- Two of these on top of a robotic mower's lid sense rain: water bridges them and a small current flows.
- They stand 12 mm apart, centre to centre.
- The lid is plastic, 2.5 mm thick. Each passes through it and is sealed in with adhesive.
- A wire is joined to it below the lid and needs at least 4 mm of free length there.
- A hand sweeps over this area to reach the stop control, so nothing may catch.
- It stays outdoors for years, wet, with a small voltage across the pair.
- 40,000 a year.

Water and a standing voltage would eat a plated part through its first scratch, so the electrode is stainless steel right through.

It has the shape of a small rivet, which a header forms from wire in two blows with hardly any waste; at 40,000 a year that beats turning. The head is 5.4 mm across. At 12 mm centres it leaves 6.6 mm of lid for the water to bridge, and it overlaps the hole's edge by about 1.1 mm all round, for the adhesive. It stands 1.6 mm proud, with its edge rounded to 0.8 mm so that a hand slides over it.

The 3 mm shank is 7 mm long: 2.5 mm in the lid and 4.5 mm below for the wire. A small chamfer leads it into the hole.

CAD program (FreeCAD, mm):

```python
"""Electrode."""

import FreeCAD as App
import Part
from FreeCAD import Vector

ELECTRODE = (5.4, 1.6, 3, 7)  # head across and high, shank across and long

head, high, shank, length = ELECTRODE

top = Part.makeCylinder(head / 2, high)
top = top.makeFillet(0.8, [e for e in top.Edges if e.CenterOfMass.z > high - 0.01])

stem = Part.makeCylinder(shank / 2, length, Vector(0, 0, -length))
stem = stem.makeChamfer(0.4, [e for e in stem.Edges if e.CenterOfMass.z < 0.01 - length])

electrode = top.fuse(stem).removeSplitter()

result = electrode
Part.show(result)
```
